- Middle link of a planetary gearbox: three planets behind push it round, and it drives three planets in front at 5:1. The same piece serves at two places in the train.
- Datum: z = 0 is 0.1 mm in front of the rear planets; forward positive.
- Rear planets: bore 2.03 mm, on a 4.5 mm radius, 120° apart, z −2.1 to −0.1.
- Front planets: 18 teeth, module 0.3, 20°, shift −0.3, on the same radius, z 1.3 to 3.3. They must never be clamped.
- Next member: flat rear face at z 3.4, with a central socket 1.55 mm wide and 1.1 deep to centre this piece loosely.
- From behind, a 1.45 mm pip may reach z 0.85 and needs the same float.
- Fixed ring around it: 13.9 mm across the tips.
- Up to 120 N mm at stall, 1,800 rpm; greased.
- 400,000 a year.

Sun, plate and posts are one metal injection moulding in case-hardening steel. With nothing pressed in, the whole piece can be hardened in bulk, which suits 400,000 a year.

A 4.5 mm radius and 18-tooth planets call for a 12-tooth sun, shifted +0.3 to match them and avoid undercut. The plate is 13.2 mm across, inside the ring's tips, and 1.2 thick. The posts run as moulded, at 1.93 mm in bores of 2.03, because 0.10 of play absorbs the scatter of mouldings. At stall each takes 120 / (3 × 4.5) = 9 N, about 14 MPa at its root.

On the sun's nose, a boss 2.6 mm across reaches z 3.35. If the next member is pushed back it lands on this boss, and the 2 mm planets still have 2.15 mm of room. The 1.45 mm pip beyond it floats 0.05 each way in its socket, so the sun settles between its planets and shares the load. The plate's rear has a 1.55 mm socket for the pip behind.

The part in OpenSCAD (millimetres):

```openscad
// Sun carrier. Three posts behind the plate; sun, thrust boss and pip in front.

$fn = 96;

MODULE = 0.3;
PRESSURE_ANGLE = 20;
SUN_TEETH = 12;
PLANET_TEETH = 18;
SHIFT = 0.3;  // plus on the suns, minus on planets and ring
THINNING = 0.03;  // off each tooth: half the backlash of a mesh
PLANETS = 3;
ORBIT_R = MODULE * (SUN_TEETH + PLANET_TEETH) / 2;
SUN_D = MODULE * (SUN_TEETH + 2 + 2 * SHIFT);
PLANET_W = 2;
POST_D = 1.93;
PIN_CHAMFER = 0.15;
CARRIER_D = 13.2;
CARRIER_T = 1.2;
THRUST_D = 2.6;  // a boss on each carrier's sun keeps the next planets free
THRUST_H = 0.15;
PIP_D = 1.45;  // the pip on that boss floats in a socket of the next carrier or the shaft
PIP_H = 0.9;
SOCKET_D = 1.55;
SOCKET_H = 1.1;
TOOTH_LEAD = 0.15;
EPS = 0.01;

function polar(r, angle) = [r * cos(angle), r * sin(angle)];

function involute(angle) = tan(angle) * 180 / PI - angle;

// Involute spur gear with a tooth on +x. The flanks end `foot` modules above the round root.
module gear_outline(teeth, shift, thinning = THINNING, addendum = 1, dedendum = 1.4, foot = 0.5) {
    pitch_r = MODULE * teeth / 2;
    step = 360 / teeth;
    tip_r = pitch_r + MODULE * (shift + addendum);
    root_r = pitch_r + MODULE * (shift - dedendum);
    foot_r = root_r + foot * MODULE;
    thickness = MODULE * (PI / 2 + 2 * shift * tan(PRESSURE_ANGLE)) - thinning;

    function half_angle(r) =
        thickness / (2 * pitch_r) * 180 / PI + involute(PRESSURE_ANGLE)
        - involute(acos(min(1, pitch_r * cos(PRESSURE_ANGLE) / r)));

    flank_steps = 12;
    radii = [for (k = [0:flank_steps]) foot_r + (tip_r - foot_r) * k / flank_steps];

    // The root arc runs from foot to foot through the middle of the gap.
    gap = step / 2 - half_angle(foot_r);
    half_chord = foot_r * sin(gap);
    depth = foot_r * cos(gap) - root_r;
    arc_r = (half_chord * half_chord + depth * depth) / (2 * depth);
    arc_span = asin(half_chord / arc_r);
    arc_steps = 12;

    polygon([
        for (i = [0:teeth - 1])
            let (a = i * step, mid = a + step / 2)
            each concat(
                [for (r = radii) polar(r, a - half_angle(r))],
                [polar(tip_r, a)],
                [for (k = [flank_steps:-1:0]) polar(radii[k], a + half_angle(radii[k]))],
                [for (k = [1:arc_steps - 1])
                    polar(root_r + arc_r, mid)
                    + polar(arc_r, mid + 180 + arc_span * (1 - 2 * k / arc_steps))]
            )
    ]);
}

// Cylinder with a chamfer around its top.
module chamfered_cylinder(d, h, chamfer) {
    rotate_extrude()
        polygon([
            [0, 0],
            [d / 2, 0],
            [d / 2, h - chamfer],
            [d / 2 - chamfer, h],
            [0, h]
        ]);
}

module sun() {
    translate([0, 0, CARRIER_T - EPS])
        intersection() {
            chamfered_cylinder(SUN_D, PLANET_W + EPS, TOOTH_LEAD);
            translate([0, 0, -EPS])
                linear_extrude(height = PLANET_W + 3 * EPS)
                    rotate(180 / SUN_TEETH)
                        gear_outline(SUN_TEETH, SHIFT, addendum = 1.1);
        }
}

module plate() {
    cylinder(d = CARRIER_D, h = CARRIER_T, $fn = 192);
}

module thrust() {
    translate([0, 0, CARRIER_T + PLANET_W - EPS])
        cylinder(d = THRUST_D, h = THRUST_H + EPS);
}

module pip() {
    translate([0, 0, CARRIER_T + PLANET_W - EPS])
        chamfered_cylinder(PIP_D, THRUST_H + PIP_H + EPS, PIN_CHAMFER);
}

module posts() {
    for (k = [0:PLANETS - 1])
        rotate(k * 360 / PLANETS)
            translate([ORBIT_R, 0, EPS])
                mirror([0, 0, 1])
                    chamfered_cylinder(POST_D, PLANET_W + EPS, PIN_CHAMFER);
}

module socket() {
    translate([0, 0, -EPS])
        cylinder(d = SOCKET_D, h = SOCKET_H + EPS);
}

module carrier() {
    difference() {
        union() {
            plate();
            sun();
            thrust();
            pip();
            posts();
        }
        socket();
    }
}

carrier();
```
